- Red rear light cover on the left corner of a mower's shell; seen from behind at dusk.
- The facet it lies on faces left, 33 degrees up and 4 degrees back.
- It lies in a flat pocket 0.9 mm deep. Pocket floor corners, from a datum on the facet's lower edge (x along the edge, y up the slope): (2.6, 1.3), (53.3, 1.3), (46.1, 20.2), (14.9, 15.2).
- Behind it the shell has a light window of about 24 × 5 mm, centred on (32, 11), with an LED strip inside.
- The joint must keep out hose water, IP56.
- Knocks from branches, full sun.
- Needed: 60,000 a year.

The cover has to pass red light, take knocks and seal a window. Polycarbonate tinted red does the first two, and injection moulding gives the four-sided outline in one shot. The grade must be UV-stabilised, because plain polycarbonate yellows and turns brittle in full sun.

The cover can't stay on the brief's facet. That looks only 4 degrees backwards, so from straight behind the window would show about 9 of its 120 mm². The shell's designer is asked to move the pocket, window and LED strip to the upright wall that runs out over the left rear wheel. It looks 30 degrees to the left of straight back, so the window shows 120 × cos 30° = 104 mm².

This wall is 12 mm high at its inner end and only 9 mm at its outer end, so the pocket lies near the inner end and the cover is low. The pocket stays 0.9 mm deep. Its floor corners, from the inner end of the wall's lower edge (x outward along the edge, y up the wall), are (6.8, 1), (35.2, 1), (35.2, 10.4) and (6.8, 10.4), and the window is centred on (21, 5.7). With no more than 3 degrees of draft on the pocket's sides, about 0.9 mm of the wall's face is left above and below it. Pocket and window no longer draw upwards, so the shell's mould needs a slide for them.

The outline, 28 × 9 mm, follows this pocket with 0.2 mm all round at its floor, which centres the lens and leaves a gap for sealant. It is 4 mm longer and 4 mm higher than the 24 × 5 mm window, so the sealant has a land of 2 mm on every side. Unlit, the red patch looks larger than the window; lit, it shows little more than the window, because clear tinted polycarbonate doesn't spread the light.

It is 1.6 mm thick: 0.9 mm fills the pocket and 0.7 mm stands proud, so the edge can be seen all round. The sides slope by 8 degrees. This frees the part from the mould and widens the sealant groove towards the outside, where it can be filled and wiped. The corners are rounded by 1 mm.

CAD program (build123d, mm):

```python
"""Left lens. x runs outward along the lower edge of the shell's rear wall, y down the wall (so the lens lies at negative y) and z out of the wall, whose face is z = 0."""

import math
from build123d import *

DRAFT = 1  # degrees, where a wall isn't given its own


def tan(degrees):
    return math.tan(math.radians(degrees))


LENS = [(7, 1.2, 1), (35, 1.2, 1), (35, 10.2, 1), (7, 10.2, 1)]  # on the rear wall: the 24 x 5 window with 2 of land all round
LENS_SUNK, LENS_T = 0.9, 1.6


def moved_in(corners, insets):
    """The outline (x, y, corner radius) with each side moved inward: one figure, or a pair for the two ends of each side."""
    points = [Vector(c[0], c[1]) for c in corners]
    sides = list(zip(points, points[1:] + points[:1]))
    hand = math.copysign(1, sum(a.cross(b).Z for a, b in sides))
    insets = insets if isinstance(insets, list) else [(insets, insets)] * len(sides)
    normals = [Vector(0, 0, hand).cross(b - a).normalized() for a, b in sides]
    lines = [(a + n * i, b + n * j) for (a, b), n, (i, j) in zip(sides, normals, insets)]
    out = []
    for k, corner in enumerate(corners):
        (a, b), (c, d) = lines[k - 1], lines[k]
        turn = (b - a).cross(d - c).Z
        meet = a + (b - a) * ((c - a).cross(d - c).Z / turn)
        radius = corner[2] if len(corner) > 2 else 0
        shrink = min(insets[k - 1][1], insets[k][0], key=abs) * math.copysign(1, turn * hand)
        out.append((meet.X, meet.Y, max(radius - shrink, 0.4) if radius else 0))
    return out


def outline(corners, z=0):
    """A closed wire at height z through (x, y, corner radius)."""
    points, turns = [Vector(c[0], c[1], z) for c in corners], []
    for k, p in enumerate(points):
        radius = corners[k][2] if len(corners[k]) > 2 else 0
        u, v = (points[k - 1] - p).normalized(), (points[(k + 1) % len(points)] - p).normalized()
        half = math.radians(u.get_angle(v)) / 2
        reach = radius / math.tan(half)
        turns.append((p + u * reach, p + (u + v).normalized() * (radius / math.sin(half) - radius), p + v * reach) if radius else (p,))
    edges = []
    for turn, following in zip(turns, turns[1:] + turns[:1]):
        edges += [Edge.make_three_point_arc(*turn)] if len(turn) > 1 else []
        edges.append(Edge.make_line(turn[-1], following[0]))
    return Wire(edges)


def tiers(*levels):
    """A solid ruled through outlines: (corners, z) or (corners, z, inset)."""
    return Solid.make_loft([outline(moved_in(c, inset[0]) if inset else c, z) for c, z, *inset in levels], ruled=True)


def prism(corners, z0, z1, draft=DRAFT, inset=0):
    """An outline at z0 drawn to z1, narrowing by its draft on the way."""
    if not draft:
        return Solid.extrude(Face(outline(moved_in(corners, inset), z0)), (0, 0, z1 - z0))
    return tiers((corners, z0, inset), (corners, z1, inset + abs(z1 - z0) * tan(draft)))


def lens_outline(side, inset=0, rise=0):
    """LENS with y turned to run down the wall for side 1; rise would lift the upper edge, and is 0 for the lens."""
    return moved_in([(x, -side * (y + rise * (k > 1)), r) for k, (x, y, r) in enumerate(LENS)], inset)


side = 1

with BuildPart() as lens:
    add(prism(lens_outline(side), -LENS_SUNK, LENS_T - LENS_SUNK, 8))

result = lens.part
```
